- Seals the top edge of a rover's formed plastic tub against a flat metal belt plate above it.
- Datum: centre of the tub's plan, x forward.
- The tub's outer edge is 718 × 388 mm. Its four corners are cut by 92 mm each way at 45°, with 25 mm radii.
- At the front a bay steps the edge back by 17 mm. It is 128 mm wide at its back, with sides opening at 45° and 20 mm inner radii.
- The edge is 3.5 mm thick and stands 4 mm below the plate when assembled.
- The plate's flat underside reaches 5 mm outside the 718 × 388 outline, where a 1 mm chamfer begins, and 26 mm inside it.
- Rain, dust and IP54; the joint is opened now and then for repair.
- 60 a year.

A formed and trimmed edge is never quite level, so the seal needs depth more than hardness. I take 6 mm foam for the 4 mm gap. The edge presses 2 mm into it, and low spots still touch.

The ring is 11 mm wide: 3 mm outside the tub's edge and 8 mm inside it. With a 3.5 mm edge that leaves 3 mm of foam on the outer side and about 4.5 mm on the inner, so the edge stays on foam if the tub sits slightly off. Following the bay 8 mm in still keeps the foam under the plate, which there reaches 26 mm in from the front.

It is cut in one piece from self-adhesive sheet, so there is no joint for water to find. It sticks to the plate and comes away with it, while the tub's edge stays free.

CAD program (CadQuery, mm):

```python
"""Lower gasket."""

import math
import cadquery as cq

HALF_L = 359
HALF_W = 194
CORNER = 92
PLAN_R = 25
LID_LIP = 3
THICK_FOAM_T = 6
BAY_DEPTH, BAY_W, BAY_R = 17, 128, 20  # the controls lie back under the belt


def octagon(grow=0.0):
    """The body's plan, grown all round."""
    l, w, c = HALF_L + grow, HALF_W + grow, CORNER + grow * (2 - math.sqrt(2))
    return (
        cq.Workplane("XY")
        .polyline([(l, c - w), (l, w - c), (l - c, w), (c - l, w), (-l, w - c), (-l, c - w), (c - l, -w), (l - c, -w)])
        .close()
        .extrude(THICK_FOAM_T)
        .edges("|Z")
        .fillet(max(PLAN_R + grow, 8))
    )


def tub_plan(grow):
    """The lower shell's plan, grown all round: the body's, with a bay for the controls."""
    plan, front, back = octagon(grow), HALF_L + grow, HALF_L + grow - BAY_DEPTH
    half = BAY_W / 2 - grow * math.tan(math.radians(22.5))
    bay = (
        cq.Workplane("XY")
        .polyline([(back, half), (back, -half), (front + 1, -half - BAY_DEPTH - 1), (front + 1, half + BAY_DEPTH + 1)])
        .close()
        .extrude(THICK_FOAM_T)
    )
    return (
        plan.cut(bay)
        .edges("|Z")
        .filter(lambda e: abs(e.Center().x - back) < 0.1 and abs(e.Center().y) < half + 1)
        .fillet(BAY_R - grow)
        .edges("|Z")
        .filter(lambda e: abs(e.Center().x - front) < 0.1 and abs(e.Center().y) < half + BAY_DEPTH + 1)
        .fillet(BAY_R + grow)
    )


outside, inside = tub_plan(LID_LIP), tub_plan(-8)
gasket = outside.cut(inside)

result = gasket
```
